A frame is wanted round the touch screen of a medicine cabinet, to hide the cut steel edge of the door and give hands a smooth border; 100 a year, wiped daily with disinfectant. Measured from the screen's centre, the image is 304 x 228 mm, the door's opening 327 x 243 in 1.2 mm steel, and the monitor behind is 352 x 279, with 16 mm stud bases at 185 to each side, 100 above and below. Controls begin 213 to the right, the door ends 197 below, no fixing may show in front, and the frame must come off from behind with the monitor in place.

At 100 a year a mould of this size does not pay, so the frame is routed from ABS sheet in two set-ups: screw holes from the back, then window, outline and rounded edges from the front.

The window is 325 x 241 mm. It overlaps the steel edge by 1 mm all round and still clears the image by more than 6. The cutter leaves its corners at 3.5 mm radius. Outside, the frame is 400 x 314 mm, 13 mm short of the controls, with 8 mm corners and a 3 mm rounded front edge. The window's front edge, which fingers meet beside the image, is rounded by 1 mm in the same set-up: left square, the border would not be smooth there.

Six small tapping screws hold it from behind, at 189 mm to each side and at 0 and 145 mm up and down. There they lie outside the monitor's body and clear of its studs, so a driver reaches them. The holes are 6.2 mm deep in 8 mm sheet, which leaves 1.8 mm of unbroken face.

CAD program (build123d, mm):

```python
"""Bezel, lying on its back. The origin is at the screen's centre on the door's front face; y points up the door, and z out toward the user."""

import math
from build123d import *

WINDOW = (325, 241)
BEZEL = (400, 314, 8)
BEZEL_CORNER = 8
BEZEL_EDGE = 3
WINDOW_CORNER = 3.5  # the router leaves it round
WINDOW_EDGE = 1  # fingers meet it beside the image
BEZEL_SCREWS = [(x, z) for x in (-189, 189) for z in (-145, 0, 145)]
BEZEL_PILOT = (1.8, 6.2)
Z = Vector(0, 0, 1)
CUT = Mode.SUBTRACT


def outline(points, radius=0):
    with BuildSketch() as sketch:
        Polygon(*points, align=None)
        if radius:
            fillet(sketch.vertices(), radius)
    return sketch.sketch


def oblong(u0, u1, v0, v1, radius=0):
    return outline([(u0, v0), (u1, v0), (u1, v1), (u0, v1)], radius)


def rounds(points, d):
    with BuildSketch() as sketch:
        with Locations(*points):
            Circle(d / 2)
    return sketch.sketch


def along(axis, sketch, start, end, mode=Mode.ADD):
    """Extrudes a sketch of (y, z) along X, of (x, z) along Y, or of (x, y) along Z."""
    plane = Plane.YZ if axis.X else Plane.XZ if axis.Y else Plane.XY
    extrude(Location(axis * start) * (plane * sketch), abs(end - start), dir=axis * math.copysign(1, end - start), mode=mode)


def holes(axis, points, d, start, end):
    along(axis, rounds(points, d), start, end, CUT)


width, height, thick = BEZEL
with BuildPart() as part:
    extrude(oblong(-width / 2, width / 2, -height / 2, height / 2, BEZEL_CORNER), thick, dir=Z)
    fillet(part.edges().group_by(Axis.Z)[-1], BEZEL_EDGE)
    along(Z, oblong(-WINDOW[0] / 2, WINDOW[0] / 2, -WINDOW[1] / 2, WINDOW[1] / 2, WINDOW_CORNER), 0, thick, CUT)
    fillet(part.faces().sort_by(Axis.Z)[-1].inner_wires()[0].edges(), WINDOW_EDGE)
    holes(Z, BEZEL_SCREWS, BEZEL_PILOT[0], 0, BEZEL_PILOT[1])

result = part.part
```
